A cable chain climbs one side of an upright tube on the rover, bends over its top and hangs down the other side. It needs something to lie on up there, and the tube must be closed. One a year.

Datum: centre of the tube's top end. The tube is 50 mm square outside and 44 mm inside. The chain is 28 mm wide and 20 mm thick. Its bend has a radius of 38 mm at mid-thickness, about a level axis 10 mm above the datum, and the two runs hang 38 mm each side of the tube's centre.

The chain is screwed to the tube at both ends and doesn't slide, but it must not slip off sideways when the rover rocks. Chain and cable weigh under 1 kg; allow 50 N for a snag. It works outdoors, -10 to 40 °C.

The load is small, but the shape joins a square plug to a round saddle between two cheeks. Printed in nylon powder, it comes as one piece without tooling. PA12 is tough enough for knocks, and it is painted.

The saddle has a radius of 27.7 mm, 0.3 mm under the inside of the chain's bend. The groove is 29 mm wide for a 28 mm chain. Cheeks 10.5 mm thick fill the rest of the tube's 50 mm width and stand 2 mm higher than the chain's outer face, so that it can't slip off.

The plug is 43.2 mm square and goes 36 mm into the tube, with 0.4 mm of room for glue on each side. It is hollow from below, with 4 mm walls. The hollow runs on 8 mm into the saddle, which saves powder and lets the loose powder out.

The model, in OpenSCAD:

```openscad
// Tower cap. A plug for the tower, with a saddle between two cheeks for the cable chain.

$fn = 96;

TOWER = 50;
TOWER_WALL = 3;
CHAIN_R = 38;
CHAIN_H = 20;
CHAIN_W = 28;
TOWER_PLUG = 36;
SADDLE_H = 10;

saddle = CHAIN_R - CHAIN_H / 2;
cheek = CHAIN_R + CHAIN_H / 2 + 2;
groove = CHAIN_W / 2 + 0.5;
plug = TOWER - 2 * TOWER_WALL - 0.8;
eps = 0.01;

module rounded_square(size, radius) {
    offset(r = radius) square(size - 2 * radius, center = true);
}

// An upright arch of radius r on a base SADDLE_H high, width along y.
module arch(r, width) {
    rotate([90, 0, 0])
        linear_extrude(width, center = true)
            polygon([
                [-r, 0],
                [r, 0],
                for (a = [0 : 2 : 180]) [r * cos(a), SADDLE_H + r * sin(a)]
            ]);
}

difference() {
    union() {
        difference() {
            arch(cheek, TOWER);
            translate([0, 0, -eps]) arch(cheek + 1, 2 * groove);
        }
        arch(saddle - 0.3, 2 * (groove + eps));
        translate([0, 0, -TOWER_PLUG])
            linear_extrude(TOWER_PLUG + eps) rounded_square(plug, 3);
    }
    translate([-(plug - 8) / 2, -(plug - 8) / 2, -TOWER_PLUG - eps])
        cube([plug - 8, plug - 8, TOWER_PLUG + 8 + eps]);
}
```
